Mud, water and the odd knock from a vine post reach the outer end of a track's bearing housing, and this cover has to keep them from the bearing. The housing's end face is the datum: it is 96 mm across, with a 72 mm bore and six M4 threads, 12 mm deep, on an 84 mm circle. Inside, a turning axle of 35 mm diameter ends 10 mm behind the face, and a retaining ring in the bore reaches to 14.5 mm behind it. The cover carries no load and comes off for bearing service. Yearly need: 40.

With no load to carry, the cap needs toughness and a clean sealing groove. Acetal gives both, takes up little water and cannot rust, and at 40 a year it is quicker to turn it from rod than to make a mould.

A spigot of 71.9 mm enters the bore by 9 mm and stops short of axle and retaining ring. Its groove, 67.2 mm in diameter and 4 mm wide, holds a 67 × 3 mm O-ring. The groove leaves 2.4 mm of height, so the ring is squeezed by 0.6 mm, or a fifth, and seals without relying on the flange's flatness.

The spigot is hollowed to 56 mm, which leaves 9 mm in front of the turning axle. The flange matches the housing's 96 mm and is 8 mm thick, with a shallow recess in its face and a 1.5 mm chamfer at its edge. Six 4.5 mm holes take the screws.

The part in OpenSCAD (millimetres):

```openscad
// Hub cap. z = 0 lies on the housing's end; the spigot carries an O-ring 67 x 3.

$fn = 192;
eps = 0.01;

CLEAR_M4 = 4.5;  // clearance hole
LEAD_IN = 0.8;
HOUSING_D = 96;
AXLE_BEARING = [35, 72, 17];
CAP_T = 8;
CAP_SPIGOT = 9;
CAP_PCD = 84;
CAP_CHAMFER = 1.5;
ORING_Z = -4.5;
ORING_GROOVE = [67.2, 4];  // diameter, width
CAP_RECESS = [[56, -1], [68, CAP_T - 2]];  // diameter, z of the floor: inside, outside

spigot = AXLE_BEARING[1] - 0.1;

// Holes down from z, evenly spaced on a pitch circle.
module holes(pcd, count, z, d, depth) {
    for (k = [0 : count - 1])
        rotate([0, 0, 360 * k / count])
            translate([pcd / 2, 0, z - depth - eps])
                cylinder(d = d, h = depth + 2 * eps);
}

// Half section: radius, z.
module cap_profile() {
    groove_low = ORING_Z - ORING_GROOVE[1] / 2;
    groove_high = ORING_Z + ORING_GROOVE[1] / 2;

    polygon([
        // spigot with its lead-in and O-ring groove
        [CAP_RECESS[0][0] / 2, -CAP_SPIGOT],
        [spigot / 2 - LEAD_IN, -CAP_SPIGOT],
        [spigot / 2, -CAP_SPIGOT + LEAD_IN],
        [spigot / 2, groove_low],
        [ORING_GROOVE[0] / 2, groove_low],
        [ORING_GROOVE[0] / 2, groove_high],
        [spigot / 2, groove_high],
        [spigot / 2, 0],
        // flange
        [HOUSING_D / 2, 0],
        [HOUSING_D / 2, CAP_T - CAP_CHAMFER],
        [HOUSING_D / 2 - CAP_CHAMFER, CAP_T],
        // outside recess
        [CAP_RECESS[1][0] / 2, CAP_T],
        [CAP_RECESS[1][0] / 2, CAP_RECESS[1][1]],
        [0, CAP_RECESS[1][1]],
        // inside recess
        [0, CAP_RECESS[0][1]],
        [CAP_RECESS[0][0] / 2, CAP_RECESS[0][1]],
    ]);
}

module cap() {
    difference() {
        rotate_extrude() cap_profile();
        holes(CAP_PCD, 6, CAP_T, CLEAR_M4, CAP_T);
    }
}

cap();
```
